- Holds the gearmotor that swivels a saw's head. Datum: the pinion's axis, x across the ram, y rearward.
- Gearmotor: stands on top, shaft down. Pilot 55, four M6 threads on a 70 circle at 45 degrees, body 80 square.
- It drives a gear of 150 pitch diameter with its axis at x -100. The gear's top face is 23 below the gearbox's seat. The backlash must be adjustable.
- Wall: the ram plate's flat front face at y 137. M8 screws come through 9 mm holes from behind. A guide rail behind covers x -30 to 0, so no screw can go there.
- Room: a side plate at x 58. Cables hang from x -80 leftward.
- Tooth force: 3.9 kN at peak, toward or away from the wall, about 35 below the gearbox's seat.
- 120 a year.

The gear's top lies 23 under the gearbox, so the mount must be thinner than that. I take 20, which leaves 3 mm to the turning gear.

It is a single S235 block, 120 x 187, milled with its rear edge parallel to the pilot bore's axis. The four gearbox screws are sunk 7 from below, so no head stands down toward the gear.

Two M8 threads in the rear edge, at x -56 and 35, straddle the guide rail behind the wall. Screws in 9 mm holes let the whole mount slide sideways about half a millimetre each way, which sets the backlash.

One row of screws in a 20 mm edge is the tight spot. The tooth force acts about 25 below the screws and pries over the upper edge, 10 above them: 3.9 x (25 + 10) / 10 = 14 kN on two screws, with about 9 on the nearer. The teeth also push the pinion sideways off the gear with 3.9 x tan 20° = 1.4 kN, 137 from the wall. That adds 1.4 x 137 / 91 = 2 to the same screw, 11 in all. A class 8.8 M8 bears 21. Only friction keeps the mount from sliding: with the screws tightened to 16 kN each it holds (32 - 3.9) x 0.12 = 3.4 kN against the 1.4. The threads are 18 deep.

The model, in build123d:

```python
"""C drive mount."""

import math
from build123d import *

UP = (0, 0, 1)
RIGHT = (1, 0, 0)
FRONT = (0, -1, 0)


def polar(r, angle, x=0, y=0):
    return x + r * math.cos(math.radians(angle)), y + r * math.sin(math.radians(angle))


def ring(d, count, start=0, x=0, y=0):
    """A bolt circle about (x, y)."""
    return [polar(d / 2, start + k * 360 / count, x, y) for k in range(count)]


G14, G12 = 13.157, 20.955  # ISO 228 pipe threads G1/4 and G1/2
PITCH = {4: 0.7, 5: 0.8, 6: 1, 8: 1.25, 10: 1.5, 12: 1.75, 16: 2, 20: 2.5, G14: 1.337, G12: 1.814}
TAP_DRILL = {4: 3.3, 5: 4.2, 6: 5, 8: 6.8, 10: 8.5, 12: 10.2, 16: 14, 20: 17.5, G14: 11.8, G12: 19}
CLEAR = {4: 4.5, 5: 5.5, 6: 6.6, 8: 9, 10: 11, 12: 13.5, 16: 17.5}  # ISO 273, medium
COUNTERBORE = {6: (11, 7), 8: (15, 9), 10: (18, 11)}  # diameter, depth
RAIL = {35: dict(w=34, h=29, waist=25, top=55, gap=7.5, block=(112, 70), steel=80, holes=50, deep=12),
        30: dict(w=28, h=26, waist=20.5, top=45, gap=6, block=(97, 60), steel=70, holes=40, deep=10)}  # ISO 12090
LEAD_IN = 0.8
SEAT = 1
SMALL = dict(body=80, pilot=55, circle=70, screw=6, deep=14, collar=25, neck=21, shaft=20, seat=28, keeper=(28, 5), gear=100, frame=80,
             motor=165)
PAD_SEAT = 18
PLATE = 25  # thickness of the saddle, the plate behind the ram
BRIDGE_Y = 870
SADDLE_BACK = BRIDGE_Y - PAD_SEAT - RAIL[35]["top"] + SEAT
SADDLE_FACE = SADDLE_BACK - PLATE
HEAD_Y = 575
RAM_T = 20
Z_SEAT = 3
RAM_BACK = SADDLE_FACE + Z_SEAT - RAIL[30]["top"] + SEAT
RAM_FACE = RAM_BACK - RAM_T
MOUNT_T, MOUNT_NOSE = 20, 50
C_MOUNT_X = (-70, 50)
C_MOUNT_SCREWS = (-56, 35)


def at(x=0, y=0, z=0, up=UP, turn=0):
    """A place whose z points along up; laid on its side, its y points to the sky."""
    along = RIGHT if abs(up[2]) == 1 else Vector(UP).cross(Vector(up))
    return Location(Plane((x, y, z), x_dir=along, z_dir=up)) * Rot(0, 0, turn)


def level(spots, z):
    return [(x, y, z) for x, y in spots]


def block(xs, ys, zs, mode=Mode.ADD):
    with Locations(tuple(sum(v) / 2 for v in (xs, ys, zs))):
        Box(*(abs(v[1] - v[0]) for v in (xs, ys, zs)), mode=mode)


def rods(d, spots, length, way=UP, mode=Mode.ADD):
    with Locations(*[at(*spot, up=way) for spot in spots]):
        Cylinder(d / 2, length, align=(Align.CENTER, Align.CENTER, Align.MIN), mode=mode)


def drilled(d, spots, depth, way):
    rods(d, spots, depth, way, Mode.SUBTRACT)


def through(d, spots=((0, 0),)):
    with Locations(*spots):
        Hole(d / 2)


def tapped(size, spots, depth, way):
    """Blind threads, with the tap drill three pitches deeper."""
    drilled(size, spots, depth, way)
    drilled(TAP_DRILL[size], spots, depth + 3 * PITCH[size], way)


def counterbored(size, spots, z, way):
    through(CLEAR[size], spots)
    drilled(COUNTERBORE[size][0], level(spots, z), COUNTERBORE[size][1], way)


def bored(d, top, spot=(0, 0)):
    """An H7 bore with a lead-in on the top face."""
    with Locations((*spot, top)):
        CounterSinkHole(d / 2, d / 2 + LEAD_IN, counter_sink_angle=90)


def drive_seat(unit, spot, t):
    """The pilot bore and screw holes for a gearmotor that stands on a plate."""
    bored(unit["pilot"], t, spot)
    counterbored(unit["screw"], ring(unit["circle"], 4, 45, *spot), 0, UP)


xs = C_MOUNT_X
reach = RAM_FACE - HEAD_Y
screws = C_MOUNT_SCREWS

with BuildPart() as part:
    block(xs, (-MOUNT_NOSE, reach), (0, MOUNT_T))
    drive_seat(SMALL, (0, 0), MOUNT_T)
    tapped(8, [(x, reach, MOUNT_T / 2) for x in screws], 18, FRONT)

result = part.part
```
